Our return filter sits in the lid of an oil tank. I need the vessel that hangs in it, holds the element and keeps the dirt, and that lifts out upward for emptying.

Datum: the top of a 1 mm gasket that lies on a ledge in the filter head. Above the ledge the head's bore is 58, below it 53. The cover's underside is 41 above the datum. Under the cover come a 34 mm spring that presses with 47 N, the element, 44 in diameter and 120 long, and a standpipe 20 high on which the element stands. The standpipe screws into the vessel's floor from above by a G1/2 stud 12 long. A drop pipe screws in from below, with 14 of G1/2 thread, and leads the clean oil away. 21 L/min at up to 3 bar, 60 °C. 300 a year.

The heights set the depth: 20 + 120 + 34 − 41 puts the floor 133 below the datum. A collar 57.6 across and 4 high hangs on the ledge, and the body of 52.6 passes the throat with 0.4 of play, so the vessel simply lifts out. Spring and oil pressure both push it down onto its gasket.

The bore is 49. Round the element that leaves a gap of 2.5, or 365 mm², where the oil moves at about 1 m/s. The wall is then 1.8; at 3 bar it sees only 4 N/mm².

The floor is 6 thick, with a boss of 30 x 22 under it. One G1/2 thread runs through both, 28 long: 12 for the standpipe, 14 for the drop pipe and 2 between them. As every surface is round, I turn it from 6061 bar, which keeps it light to lift. A 1 mm chamfer at the mouth guides the element in.

The model, in OpenSCAD:

```openscad
// Filter bowl.

$fn = 180;

G12 = 20.96;
HEAD_BORE = 58;
HEAD_THROAT = 53;
HEAD_LEAD_IN = 1;
FILTER_PLAY = 0.4;

// from under its collar
BOWL_L = 139;
BOWL_BORE = 49;
BOWL_COLLAR_T = 4;
BOWL_FLOOR_T = 6;
BOWL_BOSS_D = 30;
BOWL_BOSS_L = 22;
BOWL_FLOOR_Z = BOWL_FLOOR_T - BOWL_L;
BOWL_END_Z = -BOWL_L - BOWL_BOSS_L;

collar_r = (HEAD_BORE - FILTER_PLAY) / 2;
body_r = (HEAD_THROAT - FILTER_PLAY) / 2;
boss_r = BOWL_BOSS_D / 2;
bore_r = BOWL_BORE / 2;
port_r = G12 / 2;  // G1/2, for the standpipe above and the drop pipe below

rotate_extrude()
    polygon([
        // boss
        [port_r, BOWL_END_Z],
        [boss_r - HEAD_LEAD_IN, BOWL_END_Z],
        [boss_r, BOWL_END_Z + HEAD_LEAD_IN],
        [boss_r, -BOWL_L],
        // body
        [body_r - HEAD_LEAD_IN, -BOWL_L],
        [body_r, -BOWL_L + HEAD_LEAD_IN],
        [body_r, 0],
        // collar
        [collar_r, 0],
        [collar_r, BOWL_COLLAR_T],
        // bore and floor
        [bore_r + HEAD_LEAD_IN, BOWL_COLLAR_T],
        [bore_r, BOWL_COLLAR_T - HEAD_LEAD_IN],
        [bore_r, BOWL_FLOOR_Z],
        [port_r, BOWL_FLOOR_Z]
    ]);
```
